- This part links a clear acrylic hood to one of its two friction hinges. It lies behind the pane, near the pane's side edge.
- Datum: the hinge axis. The pane slopes down and forward at 45°, then turns vertical.
- Pane: 4 mm thick. Its inner face passes 1.2 mm under the axis on the slope and stands 84 mm ahead of the axis on the vertical part. It is notched down to 7.5 mm along the slope.
- Hinge leaf: 12 mm wide, its face 6.2 mm under the axis, with M3 screws 15 and 27 mm down the slope.
- A bar in front of the pane is held by one M3 screw, 107 mm below the axis.
- Side wall: 15 mm outward from the part's middle.
- Load: 2 N m of hinge friction and 25 N at the hinge.
- Solvent vapour; in view.
- 200 a year.

Between the pane and the hinge leaf there are 5 mm, and 2 N m must pass through them. The arm is therefore a 5 mm strip, 13 mm wide to cover the 12 mm leaf. At a screw hole 10 mm of width is left: 2,000 N mm / 42 mm³ = 48 MPa, well inside S355.

One 45° bend lets the strip follow the pane round its knee. The sloping leg is 112 mm long and gives the bonding tape most of its area. It starts 8 mm from the axis, just below the pane's notch. The vertical leg runs 33 mm down, far enough to take the bar's screw 12 mm above its end.

The blank is laser-cut and folded. The three M3 threads are drilled and tapped in a jig afterwards, so that the bend's tolerance does not move them. Powder coat protects the steel from vapour.

The model, in FreeCAD:

```python
"""Hood arm. Bonded behind the pane's edge; its origin is on the pivot."""

import math
import FreeCAD as App
import Part
from FreeCAD import Vector

PIVOT = (94, 529)
HOOD_Y = 6
HOOD_T = 4
HOOD_KNEE = 445
HOOD_SKIN = (HOOD_KNEE - HOOD_Y - PIVOT[1] + PIVOT[0]) / math.sqrt(2)  # the sloping face's height over the pivot
ARM_W = 13
ARM_T = 5
ARM_BOTTOM = 410
LEAF_HOLES = (15, 27)
HOOD_BAR_Z = 422
Y = Vector(0, 1, 0)


def drill(shape, points, way, d, depth):
    return shape.cut([Part.makeCylinder(d / 2, depth, Vector(*p), way) for p in points])


def on_slope(s, n):
    """The point s down the hood's slope and n above it, from the pivot."""
    return (-s - n) * math.sqrt(0.5), (n - s) * math.sqrt(0.5)


SLOPE_NORMAL = Vector(0, *on_slope(0, 1))

n, y = HOOD_SKIN - HOOD_T, HOOD_Y + HOOD_T - PIVOT[0]
bottom = ARM_BOTTOM - PIVOT[1]
outer_knee = (y, y + n * math.sqrt(2))
inner_knee = (y + ARM_T, y + ARM_T + (n - ARM_T) * math.sqrt(2))
outline = [
    on_slope(8, n),
    outer_knee,
    (y, bottom),
    (y + ARM_T, bottom),
    inner_knee,
    on_slope(8, n - ARM_T),
]
points = [Vector(-ARM_W / 2, *p) for p in outline]
arm = Part.Face(Part.makePolygon(points + points[:1])).extrude(Vector(ARM_W, 0, 0))

for knee, radius in ((outer_knee, 2 * ARM_T), (inner_knee, ARM_T)):
    middle = Vector(0, *knee)
    arm = arm.makeFillet(radius, [e for e in arm.Edges if e.CenterOfMass.distanceToPoint(middle) < 0.01])

arm = drill(arm, [(0, *on_slope(s, n)) for s in LEAF_HOLES], -SLOPE_NORMAL, 3, ARM_T)
arm = drill(arm, [(0, y, HOOD_BAR_Z - PIVOT[1])], Y, 3, ARM_T)

result = arm
Part.show(result)
```
